Each of a toy robot's two solar panels needs a small support that a child can set to the sun by hand. Datum: the line where the support's two outer faces meet.

- Below: the robot's flat top. Above: the back of a panel, 54 x 54 and 11 g. Its centre lies 26.3 up the slope and 15.5 to one side.
- Between the support and each of them lies a foam pad, 10 wide, 20 long and 1 thick, which begins 2.4 from the datum.
- At first the panel stands at 57 degrees to the top. A child resets it now and then, between 40 and 60, with a few newtons at the panel's edge, and it stays where it is put.
- Dry use, indoors and on a terrace.
- 40,000 a year, at very low cost.

A hinge needs a pin and something to hold it. A soft metal strip that stays as bent does both jobs in one piece. Mild steel DC01, 0.5 thick, suits this. At 40,000 a year it is stamped and bent, then zinc plated.

Two equal legs, 11 wide and 18 long, cover most of each pad. They taper to rounded tips, and each has four 2.2 holes. The bend has an inner radius of 0.8.

A slot through the bend leaves 8.8 mm of steel, which a hand bends more easily than the full width. At a yield stress of 200 MPa it bends at 8.8 x 0.5² / 4 x 200 = 110 N mm. The panel's weight makes only 0.11 N x 14 = 1.5 N mm, so it stays put. A finger at the panel's far edge, 53 away, needs about 2 N.

Steel cracks after many bends; how many this one takes is to be tested.

CAD program (CadQuery, mm):

```python
"""Bracket. The foot lies on z = 0 and points back, along y, from the end of the bend; the datum, where the outer faces meet, is the line y = -2.4, z = 0.
A slot through the bend lets a hand bend it to another tilt."""

import math
import cadquery as cq

SIDES = (1, -1)  # the robot's left, then its right
PANEL_TILT = 57
BRACKET_T, BRACKET_W, BRACKET_LEG, BRACKET_BEND_R, BRACKET_TIP_R = 0.5, 11, 18, 0.8, 3
BRACKET_HOLE_D, BRACKET_HOLE_PITCH, BRACKET_PAIR = 2.2, 5, 6
BRACKET_HOLES = [(0, BRACKET_HOLE_PITCH), *[(side * BRACKET_PAIR / 2, 2 * BRACKET_HOLE_PITCH) for side in SIDES], (0, 3 * BRACKET_HOLE_PITCH)]
BRACKET_SETBACK = (BRACKET_BEND_R + BRACKET_T) / math.tan(math.radians(PANEL_TILT / 2))


def polar(radius, angle):
    return radius * math.cos(angle), radius * math.sin(angle)


def tangent_point(start, centre, radius, hand):
    """Where a line from start touches a circle, passing it on the right (1) or the left (-1)."""
    dx, dy = start[0] - centre[0], start[1] - centre[1]
    x, y = polar(radius, math.atan2(dy, dx) + hand * math.acos(radius / math.hypot(dx, dy)))
    return centre[0] + x, centre[1] + y


def bracket_leg():
    """One leg of a bracket, running along y from the end of the bend."""
    shoulder, tip = 2 * BRACKET_HOLE_PITCH, (0, BRACKET_LEG - BRACKET_TIP_R)
    x, y = tangent_point((BRACKET_W / 2, shoulder), tip, BRACKET_TIP_R, 1)
    leg = (
        cq.Workplane("XY")
        .moveTo(x, y)
        .threePointArc((0, BRACKET_LEG), (-x, y))
        .lineTo(-BRACKET_W / 2, shoulder)
        .lineTo(-BRACKET_W / 2, 0)
        .lineTo(BRACKET_W / 2, 0)
        .lineTo(BRACKET_W / 2, shoulder)
        .close()
        .extrude(BRACKET_T)
    )
    holes = cq.Workplane("XY").pushPoints([(0, 0), *BRACKET_HOLES]).circle(BRACKET_HOLE_D / 2).extrude(BRACKET_T)
    return leg.cut(holes)


foot = bracket_leg()
strip_w = (BRACKET_W - BRACKET_HOLE_D) / 2
strip_x = (BRACKET_W + BRACKET_HOLE_D) / 4
bend_z = BRACKET_BEND_R + BRACKET_T
bend = (
    cq.Workplane("XZ")
    .pushPoints([(side * strip_x, BRACKET_T / 2) for side in SIDES])
    .rect(strip_w, BRACKET_T)
    .revolve(180 - PANEL_TILT, (0, bend_z), (-1, bend_z))
)
half_tilt = math.radians(PANEL_TILT / 2)
panel_leg = foot.mirror(cq.Vector(0, -math.sin(half_tilt), math.cos(half_tilt)), (0, -BRACKET_SETBACK, 0))

result = foot.union(bend).union(panel_leg)
```
